Two joints of a robot arm are each driven by a large spur wheel, and in one of them cables run through its centre. One design serves both; 3,000 are needed a year. Heights are from the face of the driven part, on which the wheel is screwed.

- Driven part: a 76 mm centring bore, ten M10 threads on a 96 mm circle, and two 8 mm pins on the same circle, 144° apart and midway between threads, standing 8 mm out.
- Bearing on the wheel's hub: 120 mm bore, from 12 to 28 mm, with a 2 mm ring above it that the wheel must press on.
- Mating gear: module 4, 20°, 41 teeth from 34 to 76 mm, 184 mm away.
- Room for the toothed rim: 33 to 79 mm. Below it, in the joint without cables, a screwed ring of 141 mm bore lies round the hub.
- In the joint with the cables, a 60 mm sleeve is pressed into the centre.
- Torque 1,150 N m, with peaks of 2,800 N m. It runs in oil.

At 184 mm from a 41-tooth gear, module 4 gives 2 × 184 / 4 − 41 = 51 teeth. The peak puts 2,800 / 0.102 = 27 kN on the teeth. Over 42 mm of width that is about 400 MPa at the root, so I take case-hardened 16MnCr5. The teeth are hobbed with stock, hardened and then ground. At sharp corners in their roots the peak could start a crack, so the roots have a fillet of 1.5 mm, cut by the hob and left whole by the grinding. It ends 98.2 mm from the axis, and the mating gear touches the flanks only from 99 mm outward.

Wheel and hub are one piece. The hub has a ground 120.04 mm bearing seat, a 127 mm shoulder at 30 mm that presses on the ring, and a 75.96 mm spigot for the driven part.

Ten M10 screws go through from the toothed side, with their heads sunk 21 mm. In class 12.9 they hold 10 × 46 kN × 0.15 × 0.048 m = 3.3 kN m by friction, above the peak. The bore is 60 mm for the sleeve.

The model, in CadQuery:

```python
"""Gear wheel. z = 0 lies 68 mm above the driven part's face, and 8 mm below the top of the teeth."""

import math
import cadquery as cq


def polar(radius, angle):
    return radius * math.cos(math.radians(angle)), radius * math.sin(math.radians(angle))


M10_CLEAR, M10_SPOT = 11, 18
LINK_DOWEL = (8, 16)
MODULE, BACKLASH, ROOT_FILLET, WHEEL_TEETH = 4, 0.08, 1.5, 51
TEETH_TOP = 8
TEETH_FOOT = -34
GEAR_BEARING = -56
HUB_FACE = -68
WHEEL_TIP = MODULE * (WHEEL_TEETH + 2) / 2
HUB_BEARING = (120, 150, 16)
HUB_SHOULDER_D, BEARING_TOP = 127, GEAR_BEARING + HUB_BEARING[2]
PRELOAD_RING = (120.5, HUB_SHOULDER_D, 2)
HUB_SHOULDER = BEARING_TOP + PRELOAD_RING[2]
WHEEL_PCD = 96
WHEEL_BOLTS = 10
WHEEL_SUNK = 21
WHEEL_DOWEL_ANGLES = (0, 144)
WHEEL = [(31, TEETH_TOP), (WHEEL_TIP, TEETH_TOP), (WHEEL_TIP, TEETH_FOOT), (HUB_SHOULDER_D / 2, TEETH_FOOT), (HUB_SHOULDER_D / 2, HUB_SHOULDER), (60.02, HUB_SHOULDER),
         (60.02, HUB_FACE + 1), (59, HUB_FACE), (37.98, HUB_FACE), (37.98, -71.4), (37.4, -72), (31, -72), (30, -71), (30, TEETH_TOP - 1)]


def toothed(teeth):
    """The outline of an involute spur gear, with a tooth on +x."""
    pitch = MODULE * teeth / 2
    base, root, tip = pitch * math.cos(math.radians(20)), pitch - 1.25 * MODULE, pitch + MODULE

    def half(r):
        involute = [math.tan(angle) - angle for angle in (math.radians(20), math.acos(min(base / r, 1)))]
        return math.degrees((math.pi * MODULE / 2 - BACKLASH) / (2 * pitch) + involute[0] - involute[1])

    # the fillet touches the involute at the radius start
    start = math.hypot(base, math.sqrt((root + ROOT_FILLET) ** 2 - base ** 2) - ROOT_FILLET)
    flare = half(root + ROOT_FILLET) + math.degrees(ROOT_FILLET / base) - half(root)
    radii = [start + (tip - start) * k / 4 for k in range(5)]
    edges = []
    for at in (360 * k / teeth for k in range(teeth)):
        for side in (-1, 1):
            foot = at + side * (half(root) + flare)
            edges.append(cq.Edge.makeSpline([cq.Vector(*polar(r, at + side * half(r))) for r in radii]))
            edges.append(cq.Edge.makeTangentArc(
                cq.Vector(*polar(root, foot)),
                cq.Vector(*polar(side, foot - 90)),
                cq.Vector(*polar(start, at + side * half(start))),
            ))
        edges.append(cq.Edge.makeThreePointArc(*(cq.Vector(*polar(tip, at + side * half(tip))) for side in (-1, 0, 1))))
        edges.append(cq.Edge.makeThreePointArc(*(
            cq.Vector(*polar(root, at + turn))
            for turn in (half(root) + flare, 180 / teeth, 360 / teeth - half(root) - flare)
        )))
    return cq.Wire.assembleEdges(edges)


teeth = (
    cq.Workplane("XY")
    .add(toothed(WHEEL_TEETH))
    .toPending()
    .extrude(90)
    .translate((0, 0, TEETH_TOP + 1 - 90))
)
blank = (
    cq.Workplane("XZ")
    .polyline(WHEEL)
    .close()
    .revolve(360, (0, 0), (0, 1))
    .intersect(teeth)
)

# sunk screws, in even steps that straddle x
piece = (
    blank.copyWorkplane(cq.Workplane("XY", origin=(0, 0, TEETH_TOP)))
    .polarArray(WHEEL_PCD / 2, 180 / WHEEL_BOLTS, 360, WHEEL_BOLTS)
    .cboreHole(M10_CLEAR, M10_SPOT, WHEEL_SUNK)
)

# dowel holes in the hub face, with drill points
r, depth = LINK_DOWEL[0] / 2, LINK_DOWEL[1] / 2 + 0.5
point = r / math.tan(math.radians(59))
dowel_hole = (
    cq.Workplane("XZ", origin=(0, 0, HUB_FACE))
    .polyline([(0, 0), (r, 0), (r, depth), (0, depth + point)])
    .close()
    .revolve(360, (0, 0), (0, 1))
)
for angle in WHEEL_DOWEL_ANGLES:
    piece = piece.cut(dowel_hole.translate((*polar(WHEEL_PCD / 2, angle), 0)))

result = piece
```
